A lift lever rocks on this fixed shaft 60 times a minute and more. Depths run from the outer face of the box's cover.

The cover has a blind 12 mm bore from 15 back to 4.5, and slides on last. The housing has a 12 mm bore from 96 to 112, which must hold the shaft tightly. Between them sit, in order:

- a thrust washer, 15.1 to 18.9;
- the lever, 19 to 41, whose two drawn-cup needle bearings run directly on the shaft at 12 mm;
- a second washer, 41.1 to 44.9, which needs a stop behind it at 45.

The washers' bores are 12.1 mm. From 48 to 84 a cam sweeps past, 10 mm from the shaft's axis. The lever loads it with up to 440 N, centred between 30 and 37. Oil reaches everything. We make 300 units a year, with one shaft each.

The needles have no inner ring, so the shaft is their raceway. That calls for 100Cr6, hardened through to 60 HRC and ground.

The front is 12 mm for bearings and washers. At 45 it steps up to 15.9 mm, which stops the second washer and stiffens the long free length; the cam still passes 2 mm away. The rear end is 12.02 mm and presses into the housing.

Held at the rear alone, the free end would bend by more than 0.06 mm under 440 N, so the cover supports it too. That end is 11.96 mm and slips into the cover's bore. With both ends held, bending under the lever is at most 440 × 27 × 59/86 = 8.2 N m, or 48 MPa on 12 mm.

The shaft runs from 6 to 110, short of the bottom of both bores.

The model, in build123d:

```python
"""Pivot shaft."""

from build123d import *

PRESS = 0.02
COVER_T, GASKET_T = 15, 0.46
JOINT_Y = COVER_T + GASKET_T
PIVOT_D, PIVOT_BODY_D, PIVOT_Y0, PIVOT_SHOULDER, PIVOT_SEAT_Y, PIVOT_Y1 = 12, 15.9, 6, 45, 96, 110
PIVOT_TIP_D = PIVOT_D - 0.04


def section(*points):
    """Half section of a round piece, from (diameter, z) corners."""
    return Face(Wire.make_polygon([(d / 2, 0, z) for d, z in points]))


with BuildPart() as shaft:
    revolve(section((0, PIVOT_Y0), (PIVOT_D - 1, PIVOT_Y0), (PIVOT_TIP_D, PIVOT_Y0 + 0.5), (PIVOT_TIP_D, JOINT_Y), (PIVOT_D, JOINT_Y), (PIVOT_D, PIVOT_SHOULDER),
                    (PIVOT_BODY_D, PIVOT_SHOULDER), (PIVOT_BODY_D, PIVOT_SEAT_Y), (PIVOT_D + PRESS, PIVOT_SEAT_Y), (PIVOT_D + PRESS, PIVOT_Y1 - 0.5), (PIVOT_D - 1, PIVOT_Y1), (0, PIVOT_Y1)), Axis.Z)

result = shaft.part
```
